- Cross member at the front or rear of a wheeled robot base. It passes the station's weight to two levelling feet.
- Datum: middle of its length, at the level of the deck's top.
- The feet's bushes, 24.8 mm diameter, stand upright at x = ±480.
- A 10 mm deck plate butts against its side over the middle 690 at least.
- Two rails, 40 × 40, butt against the same side at x = ±150, their tops 10 below the datum.
- At the rear, a 4 mm shelf, two more such rails at x = ±213, but with their tops 4 below the datum, and two 10 mm castor plates at ±375 meet the other side.
- The floor is 125 below the datum; keep at least 70 clear.
- Worst load: 1,000 N at each foot, with both robot arms stretched to one side of the base.
- Wet floors now and then.
- Make 200 a year.

Deck and rails together are 10 + 40 = 50 mm high, so a 50 mm square tube is as high as both and leaves 75 mm above the floor. Its corners are rounded to 6 mm, so its flat side meets only the lower 4 mm of the deck's edge and the upper 34 mm of the rails' ends, and the 4 mm shelf lies wholly beside the rounding. The welds must fill the grooves that this leaves. It is S235, sawn to length and coated after welding.

If the rails carried everything, each foot would bend the tube with 1,000 × (480 − 150) = 330 N m. A wall of 3 mm gives a section modulus of about 7,800 mm³, so the stress is 42 MPa, far below yield.

Holes of 25 go through both walls at ±480, so each bush is welded at top and bottom and cannot tilt in a single wall. At 1,010 long, the tube runs 25 past the bush's centre, which leaves 12.5 mm of metal beyond the hole.

The part in OpenSCAD (millimetres):

```openscad
// Beam. The origin is the middle of the tube, 25 below the brief's datum.

$fn = 96;

BEAM = 50;
BEAM_WALL = 3;
BEAM_L = 1010;
LEVELLER_X = 480;
LEVELLER_BUSH_D = 25;
eps = 0.01;

module rounded_rect(w, h, r) {
    offset(r = r)
        square([w - 2 * r, h - 2 * r], center = true);
}

module box_tube(w, h, wall) {
    difference() {
        rounded_rect(w, h, 2 * wall);
        rounded_rect(w - 2 * wall, h - 2 * wall, wall);
    }
}

module sawn_box(w, h, wall, length) {
    rotate([90, 0, 90])
        linear_extrude(height = length, center = true)
            box_tube(w, h, wall);
}

difference() {
    sawn_box(BEAM, BEAM, BEAM_WALL, BEAM_L);
    for (x = [-LEVELLER_X, LEVELLER_X])
        translate([x, 0, 0])
            cylinder(d = LEVELLER_BUSH_D, h = BEAM + 2 * eps, center = true);
}
```
